The operator of an outdoor winch works it from one removable plate, often with gloves. The plate's centre is the datum.

- It carries six 12 mm push buttons with 17.5 mm bezels, a 6 mm lamp beside each, a 12 mm reset with its lamp, a 16 mm key switch, a 22 mm emergency stop on a 58 mm disc and a 22 mm antenna mount with a 38 mm base.
- The wall behind is open from -134 to +138 by ±60, and from -154 by ±30.
- The wall has M3 nuts at (0, ±67), (±121, ±67) and (±170, 0), and M4 nuts at (±147, ±58). A gasket lies between.
- Two guard loops screw on from behind with M4 at (±161, ±51), where gasket and wall have 10 mm holes for the screw heads.
- A hard push on the stop, 100 N, must not open the seal.
- Rain and sun; 30 a year.

Gloves and the stop button set the layout. The stop sits in the middle, at (0, 9). The buttons stand in two columns of three, 88 mm to its left and 56 mm to its right, in rows at least 35 mm apart. That leaves 17.5 mm or more between bezels. Each lamp is 27 mm to the right of its button. The key sits far left, and the reset far right with its lamp above it. The antenna goes below the stop.

The plate is 350 × 144 mm, which covers the opening and all twelve wall screws. At 3 mm thick, 100 N on the stop bends it by an estimated 0.2 to 0.3 mm across the 134 mm between screw rows. At 2 mm it would bend (3 / 2)³ = 3.4 times as far.

Gasket and wall are open behind the four guard holes, so rain that creeps under a bare foot of a loop would pass the screw into the box. Each foot is therefore bedded in silicone when it is screwed on, with enough to fill the hole round the screw. The silicone is a neutral-cure one, which doesn't attack aluminium.

5052 sheet is laser-cut with every hole in one pass. Its edges are broken, and it is painted light grey, except at the screw seats that earth it.

The part in OpenSCAD (millimetres):

```openscad
// Control plate.

$fn = 96;

CLEAR_M3 = 3.4;  // ISO 273 medium
CLEAR_M4 = 4.5;
PLATE_W = 350;
PLATE_H = 144;
PLATE_T = 3;
PLATE_R = 14;
PLATE_SMALL_SCREWS = concat([for (s = [1, -1], y = [-121, 0, 121]) [y, s * 67]], [[-170, 0], [170, 0]]);
PLATE_SCREWS = [for (a = [1, -1], b = [1, -1]) [a * 147, b * 58]];
GUARD_Y = 161;
GUARD_SPAN = 102;
BUTTONS = [for (y = [-88, 56], z = [28, -7, -45]) [y, z]];
LAMPS_LIT = [[-61, 28], [83, 28], [83, -7], [83, -45], [126, 10]];
LAMPS_DARK = [[-61, -7], [-61, -45]];
RESET_AT = [126, -21];
KEY_AT = [-138, 0];
STOP_AT = [0, 9];
SOCKET_AT = [-2, -42];
eps = 0.1;

function corners(x, y) = [[x, y], [-x, y], [-x, -y], [x, -y]];

GUARD_FEET = corners(GUARD_Y, GUARD_SPAN / 2);  // the loops' feet are bedded in silicone: these holes lead into the box

// cut-out and places; 22.3 to IEC 60947-5-1
PANEL_HOLES = [
    [6.2, concat(LAMPS_LIT, LAMPS_DARK)],
    [12.2, concat(BUTTONS, [RESET_AT])],
    [16.2, [KEY_AT]],
    [22.3, [STOP_AT, SOCKET_AT]],
];

// Round holes through the plate.
module holes(points, d) {
    for (p = points)
        translate([p[0], p[1], -eps])
            cylinder(d = d, h = PLATE_T + 2 * eps);
}

difference() {
    linear_extrude(height = PLATE_T)
        offset(r = PLATE_R)
            square([PLATE_W - 2 * PLATE_R, PLATE_H - 2 * PLATE_R], center = true);
    holes(PLATE_SMALL_SCREWS, CLEAR_M3);
    holes(concat(PLATE_SCREWS, GUARD_FEET), CLEAR_M4);
    for (hole = PANEL_HOLES)
        holes(hole[1], hole[0]);
}
```
